This block links an actuator's spindle to a valve stem. Origin: spindle axis at the coupler's underside; z up, in mm.
- Stem from below: head 6 across and 1.8 thick, its underside at z 7.3.
- Two hooked catches hold the head. They lie side by side within x ±6, are 3 thick from z 4.3, and slide 1.3 along y. Each has a tongue on top, x 4.5 to 6, 1 high. A spring 2.7 across at x ±7.6, seated at y ±3.5, pushes a wing reaching x ±9.
- Spindle from above: 6.47 across, ending at z 9.25, to be joined by a 2.5 x 10 spring pin along y at z 12.5.
- Plastic cage round it: 26.8 x 10.2 inside, ledges at z 1.4, barbs snapping over at z 11.
- Bridge on top, z 15.3; its ribs at y ±5.1 take 0.5 Nm.
- Pull: 500 N; a push bypasses the block.
- Damp air; 50,000 a year.

The catches, their tongues and the springs all move along y, so I press the powder along y too. The slot, tongue grooves and spring pockets then come straight from the tool. Only the pin hole and the upright bore are cut afterwards. The bore is reamed to 6.5 mm and takes both stem and spindle.

Under a pull the catches press on the floor below the slot, which is 4.1 mm thick. At the bore only 3.5 mm of its width is left. As a simple beam over 18.4 mm it sees 250 × 5.95 / 9.8 = 152 MPa, which sintered steel stands and polyamide would not. The pin bears with 500 / (2.5 × 3.5) = 57 MPa.

The slot is 3.1 mm high, 0.1 mm more than the catches. The ends stand out to 26.6 mm between z 1.5 and 11, so the cage's ledges and barbs hold them from both sides. Zinc flake protects the steel and leaves no acid in its pores.

The part in FreeCAD (millimetres):

```python
"""Coupler core."""

import FreeCAD as App
import Part
from FreeCAD import Vector

CAGE_TOP = 15.3
CORE_X, CORE_Y, CORE_BORE, SLOT_Z, SLOT_HEIGHT, CROSS_PIN_Z, CORE_SEAT, BARB_Z = 13.3, 5, 6.5, 4.3, 3.1, 12.5, 1.4, 11
CATCH_X = 6
SPRING_FLOOR = 3.5
TONGUE_X = 4.5
TONGUE = 1
CROSS_PIN_D = 2.5


def both_sides(half):
    return half + [(-x, z) for x, z in reversed(half)]


def box(x0, x1, y0, y1, z0, z1):
    return Part.makeBox(x1 - x0, y1 - y0, z1 - z0, Vector(x0, y0, z0))


def fillet_corners(solid, x, heights, r):
    """Round the edges along y that stand at -x and x, at the given heights."""
    edges = [e for e in solid.Edges
             if abs(e.CenterOfMass.y) < 1e-4
             and abs(abs(e.CenterOfMass.x) - x) < 1e-4
             and any(abs(e.CenterOfMass.z - z) < 1e-4 for z in heights)]
    return solid.makeFillet(r, edges)


def core_compact():
    end = CORE_X - 0.7
    corners = both_sides([(end, 0.2), (end, CORE_SEAT + 0.1), (CORE_X, CORE_SEAT + 0.1), (CORE_X, BARB_Z), (end, BARB_Z), (end, CAGE_TOP)])
    points = [Vector(x, -CORE_Y, z) for x, z in corners]
    core = Part.Face(Part.makePolygon(points + points[:1])).extrude(Vector(0, 2 * CORE_Y, 0))
    core = fillet_corners(core, end, (0.2, CAGE_TOP), 0.5)
    core = fillet_corners(core, end, (CORE_SEAT + 0.1, BARB_Z), 0.25)

    cuts = [box(-CATCH_X - 0.1, CATCH_X + 0.1, -CORE_Y, CORE_Y, SLOT_Z, SLOT_Z + SLOT_HEIGHT)]
    # a pocket for each spring, and a groove for each catch's tongue
    pocket = box(CATCH_X, 9.2, -CORE_Y, SPRING_FLOOR, SLOT_Z, SLOT_Z + SLOT_HEIGHT)
    groove = box(TONGUE_X - 0.1, CATCH_X + 0.1, -CORE_Y, CORE_Y, SLOT_Z, SLOT_Z + SLOT_HEIGHT + TONGUE)
    for angle in (0, 180):
        cuts += [s.rotated(Vector(0, 0, 0), Vector(0, 0, 1), angle) for s in (pocket, groove)]
    return core.cut(cuts[0].multiFuse(cuts[1:]).removeSplitter())


part = core_compact()
part = part.cut(Part.makeCylinder(CROSS_PIN_D / 2, 2 * CORE_Y, Vector(0, -CORE_Y, CROSS_PIN_Z), Vector(0, 1, 0)))
part = part.cut(Part.makeCylinder(CORE_BORE / 2, CAGE_TOP))

result = part.removeSplitter()
Part.show(result)
```
